Two charging studs pass through the belly of a field robot, right under its electronics. Please design the seal between the belly and the plastic block that carries the studs.

Datum: midway between the studs, on the belly's underside. The studs stand 30 mm each side. Round each is a plastic bush of 16 mm that runs through the belly. The block has a recess of 99.6 × 31.6 mm with 8 mm corners. When the block is tight against the belly, the recess leaves a gap of exactly 2 mm. Two M8 nuts pull the block up, and it is only nylon, so the seal must close with little force.

Puddles, mud and liquid fertiliser splash on it. 40 robots a year, one seal each.

Solid rubber hardly shrinks in volume. Squeezed in a closed recess, it would hold the block off the belly or bend it. Closed-cell EPDM foam gives way into its own cells, lets no water through and stands up to the fertiliser, so I cut the seal from foam sheet.

It is 3 mm thick and closes to 2, a squeeze of one third. The block's rim meets the belly and sets that squeeze, however hard the nuts are turned.

The outline is 98 × 30 mm with 8 mm corners. That leaves 0.8 mm all round for the foam to spread. Two 16.5 mm holes slip over the bushes. Between each hole and the long edges 6.75 mm of foam remains, which is the narrowest path that water would have to cross.

CAD program (build123d, mm):

```python
"""Contact gasket, drawn unsqueezed. Its lower face is at z = 0, on the recess's floor, 2 mm below the belly's underside."""

from build123d import *

def pairs(*points):
    """Each point and its mirror image across x = 0."""
    return [(side * x, *rest) for x, *rest in points for side in (1, -1)]


GASKET_T = 3
CONTACT_X = 30
CONTACT_BUSH = 16
CONTACT_GASKET = (98, 30)
CUT = Mode.SUBTRACT


def at_z(z):
    return Plane.XY.offset(z)


def block(size, z0, z1, radius=0, at=(0, 0), mode=Mode.ADD):
    """An upright block with rounded corners."""
    with BuildSketch(at_z(z0)) as plan:
        with Locations(at):
            RectangleRounded(*size[:2], radius) if radius else Rectangle(*size[:2])
    extrude(plan.sketch, amount=z1 - z0, mode=mode)


def holes(d, points, plane, depth):
    """Holes at points of a plane, to that depth on both sides of it."""
    with BuildSketch(plane) as circles:
        with Locations(*points):
            Circle(d / 2)
    extrude(circles.sketch, amount=depth, both=True, mode=CUT)


with BuildPart() as gasket:
    block(CONTACT_GASKET, 0, GASKET_T, 8)
    holes(CONTACT_BUSH + 0.5, pairs((CONTACT_X, 0)), Plane.XY, GASKET_T)

result = gasket.part
```
